Design the cover that closes the underside of a small servo, over its circuit board. Sizes in mm; x from the middle toward the lead, z from the servo's underside.

- Joint at z 3.8 with a 40×19.6 body, corners 1.2. The body's inside is 37.8×17.6, less a 2.2 radius round each screw; the cover must locate in it.
- Four 2 mm screws at (±17.7, ±7.5), heads 3.5×1.3, which may not stand below z 0.
- Motor tail: 4.6 across, at x -8.7, y 0, ending at z 1.5. Press it upward, so that its solder joints carry no load.
- Board 30.6×16.6, its corners chamfered by 3, from z 3.0 to 3.8, with small parts beneath.
- Soft lead grommet at the +x end: neck 6 wide from z 1.5, to be squeezed by 0.3; inner flange 8.6 wide from z 0.75, x 17.8 to 18.85.
- Indoor dryness; no seal needed.
- 200,000 a year.

The cover is a shallow ABS tray, moulded with its parting at the rim. A 1.1 mm floor leaves 1.9 mm under the board for its small parts.

Corner notches 1.4 mm deep sink the 1.3 mm screw heads, and the inside steps up over them to keep the wall. Four tabs reach 1 mm into the body with 0.05 mm of clearance a side at the rim and 0.09 mm at their tips, so the screws need not locate the cover. Short ledges end 0.1 mm under the board and keep it from dropping.

A ring with a 4.8 mm bore surrounds the motor's tail. A narrow rib across it rises to z 1.7, 0.2 mm into the tail's place, to press the motor onto its seat as the screws draw up. The motor's length and the depth of its seat can together be off by some 0.15 mm: a rib that stood only 0.045 mm in could end 0.1 mm short of the tail and leave the load to the solder joints, while this one still presses by 0.05 mm. The floor gives more easily than the rib, and bows to take this up, by 0.35 mm at most.

The lead's notch is 5.7 mm wide, to squeeze the 6 mm neck. Behind it a pocket goes down to z 0.7 to take the grommet's inner flange.

The model, in CadQuery:

```python
"""Bottom cover."""

import math
import cadquery as cq

LENGTH = 40
WIDTH = 19.6
CORNER = 1.2
LOW_SEAM = 3.8
WALL, SIDE_WALL = 1.1, 1  # the middle case is thinner beside the motor
DRAFT, DEEP_DRAFT, LIP_DRAFT = 1, 0.5, 3
PLAY = 0.05
GAP = 0.1
TAIL_PRESS, TAIL_RIB = 0.2, 0.7  # how far the rib under the motor's tail stands into the tail's place, and its width
LEAD_IN, ROOT_R = 0.3, 0.3
MERGE = 0.2  # how far a rib runs on into the wall that carries it
MOTOR_Z = 19.3
RIB = 0.9
LEDGE = 1.6
LOW_POST = 2.2
NOTCH_DEPTH, EDGE_R = 1.4, 0.3
TAB_L, TAB_H, TAIL_RING_Z, POCKET_Z = 2, 1, 2.7, 0.7
NECK_W = 6
NECK_Z = (1.5, 4.7)
INNER_W = 8.6
NECK_SQUEEZE = 0.3
SCREW_X, SCREW_Y = 17.7, 7.5
SCREW_HOLE = 2.2
STAGE_1_CENTRES = 8.25
STAGE_4_CENTRES = 10.95


def tan(degrees):
    return math.tan(math.radians(degrees))


OUTPUT_X = 10.5
CENTRE_X = OUTPUT_X - STAGE_4_CENTRES
MOTOR_X = CENTRE_X - STAGE_1_CENTRES
MOTOR_L = 15.2
TAIL_D = 4.6
TAIL_L = 2.6
BOARD_T = 0.8
BOARD_RIBS_X = (0.5, OUTPUT_X)
SCREW_PLACES = [(sx * SCREW_X, sy * SCREW_Y) for sx in (-1, 1) for sy in (-1, 1)]
LOW_ROOM, COVER_ROOM = ((LENGTH - 2 * WALL, WIDTH - 2 * side) for side in (SIDE_WALL, WALL))


def rounded_rect(length, width, r):
    return cq.Sketch().rect(length, width).vertices().fillet(r)


def post(at, d, z0, z1, foot_r, draft=DRAFT):
    """A round boss, d across at z0, that narrows toward its top z1; its foot is blended."""
    blend_z = z0 + foot_r
    bend = foot_r * (1 - math.sqrt(0.5))
    return (
        cq.Workplane("XZ")
        .moveTo(0, z0)
        .lineTo(d / 2 + foot_r, z0)
        .threePointArc((d / 2 + bend, z0 + bend), (d / 2, blend_z))
        .lineTo(d / 2 - (z1 - blend_z) * tan(draft), z1)
        .lineTo(0, z1)
        .close()
        .revolve(360, (0, 0, 0), (0, 1, 0))
        .translate((*at, 0))
    )


def socket(at, d, z0, z1):
    """A hole that opens at z0 with a lead-in and ends at z1."""
    return (
        cq.Workplane("XZ")
        .polyline([(0, z0), (d / 2 + LEAD_IN * tan(30), z0), (d / 2, z0 + math.copysign(LEAD_IN, z1 - z0)),
                   (d / 2, z1), (0, z1)])
        .close()
        .revolve(360, (0, 0, 0), (0, 1, 0))
        .translate((*at, 0))
    )


def rib(x_range, y_range, z0, z1, draft=DEEP_DRAFT):
    """A rib that grows from z0 and has the given outline at its free edge z1."""
    size = [abs(b - a) + 2 * abs(z1 - z0) * tan(draft) for a, b in (x_range, y_range)]
    return (
        cq.Workplane("XY", origin=(sum(x_range) / 2, sum(y_range) / 2, z0))
        .rect(*size)
        .extrude(z1 - z0, taper=draft)
    )


def room(size, post_r, z0, z1, draft, end_r=0.0):
    """The inside of a case part between its four corner posts; it narrows from z0 to z1, where its edges may be rounded."""
    sections = []
    for z in (z0, z1):
        less = abs(z - z0) * tan(draft)
        r = post_r + less
        corner = rounded_rect(4 * r, 4 * r, r)
        section = (
            cq.Sketch()
            .rect(size[0] - 2 * less, size[1] - 2 * less)
            .rarray(2 * (SCREW_X + r), 2 * (SCREW_Y + r), 2, 2)
            .each(lambda loc: corner.moved(loc), mode="s")
        )
        sections.append(section.moved(cq.Location((0, 0, z))))
    inside = cq.Workplane("XY").placeSketch(*sections).loft(ruled=True)
    if end_r:
        inside = inside.faces(">Z" if z1 > z0 else "<Z").edges().fillet(end_r)
    return inside


def relief_notch():
    """It lies across the lower seam and squeezes the relief's neck; each part of it has a lead-in at the seam."""
    half, low, high = (NECK_W - NECK_SQUEEZE) / 2, NECK_Z[0] + NECK_SQUEEZE / 2, NECK_Z[1] - NECK_SQUEEZE / 2
    return (
        cq.Workplane("YZ", origin=(LENGTH / 2, 0, 0))
        .polyline([(0, low), (half, low), (half, LOW_SEAM - LEAD_IN), (half + LEAD_IN, LOW_SEAM),
                   (half, LOW_SEAM + LEAD_IN), (half, high), (0, high)])
        .mirrorY()
        .extrude(-2 * WALL)
    )


wall_y, ledge_z = LOW_ROOM[1] / 2, LOW_SEAM - BOARD_T - GAP
less = NOTCH_DEPTH * tan(DRAFT)
notch = (
    cq.Workplane("XY")
    .placeSketch(
        rounded_rect(4 * LOW_POST, 4 * LOW_POST, LOW_POST),
        rounded_rect(4 * LOW_POST - 2 * less, 4 * LOW_POST - 2 * less, LOW_POST - less).moved(cq.Location((0, 0, NOTCH_DEPTH))),
    )
    .loft(ruled=True)
)

cover = (
    cq.Workplane("XY", origin=(0, 0, LOW_SEAM))
    .placeSketch(rounded_rect(LENGTH, WIDTH, CORNER))
    .extrude(-LOW_SEAM, taper=DRAFT)
    .faces("<Z")
    .edges()
    .fillet(EDGE_R)
)

# The inside steps over the notches
cover = cover.cut(room(COVER_ROOM, LOW_POST, LOW_SEAM, NOTCH_DEPTH + WALL, DRAFT))
cover = cover.cut(room(COVER_ROOM, LOW_POST + RIB, LOW_SEAM, WALL, DRAFT, end_r=ROOT_R))

# Tabs that locate the middle case, ledges for the board and the ring for the motor's tail
tab_x, tab_y = SCREW_X - LOW_POST - GAP, wall_y - GAP
foot_x, foot_y = (tab_x - TAB_L - GAP, SCREW_X - LOW_POST + MERGE), (tab_y - RIB - GAP, wall_y + MERGE)
for side in (-1, 1):
    for end in (-1, 1):
        cover = cover.union(rib([end * x for x in foot_x], [side * y for y in foot_y], WALL, LOW_SEAM))
        cover = cover.union(
            rib((end * (tab_x - TAB_L), end * tab_x), (side * (tab_y - RIB), side * tab_y), LOW_SEAM, LOW_SEAM + TAB_H, LIP_DRAFT)
        )
    for x in BOARD_RIBS_X:
        cover = cover.union(
            rib((x - RIB / 2, x + RIB / 2), (side * (wall_y - LEDGE), side * (wall_y + MERGE)), WALL, ledge_z)
        )
cover = cover.union(post((MOTOR_X, 0), TAIL_D + 2 * (GAP + WALL), WALL, TAIL_RING_Z, foot_r=ROOT_R))
cover = cover.cut(socket((MOTOR_X, 0), TAIL_D + 2 * GAP, TAIL_RING_Z, WALL))

# A rib across that ring presses the motor onto its seat, and the floor bows; a pocket takes the relief's inner flange
tail_z, reach = MOTOR_Z - MOTOR_L - TAIL_L, TAIL_D / 2 + GAP + MERGE
cover = cover.union(rib((MOTOR_X - TAIL_RIB / 2, MOTOR_X + TAIL_RIB / 2), (-reach, reach), WALL, tail_z + TAIL_PRESS))
cover = cover.cut(
    rib((LENGTH / 2 - 2 * WALL - GAP, LENGTH / 2 - WALL - PLAY), (-INNER_W / 2, INNER_W / 2), NOTCH_DEPTH, POCKET_Z)
)

# Notches for the screw heads and the lead
for sx in (-1, 1):
    for sy in (-1, 1):
        cover = cover.cut(notch.translate((sx * (SCREW_X + LOW_POST), sy * (SCREW_Y + LOW_POST), 0)))
cover = cover.cut(relief_notch())
cover = cover.cut(cq.Workplane("XY").pushPoints(SCREW_PLACES).circle(SCREW_HOLE / 2).extrude(LOW_SEAM + TAB_H))

result = cover
```
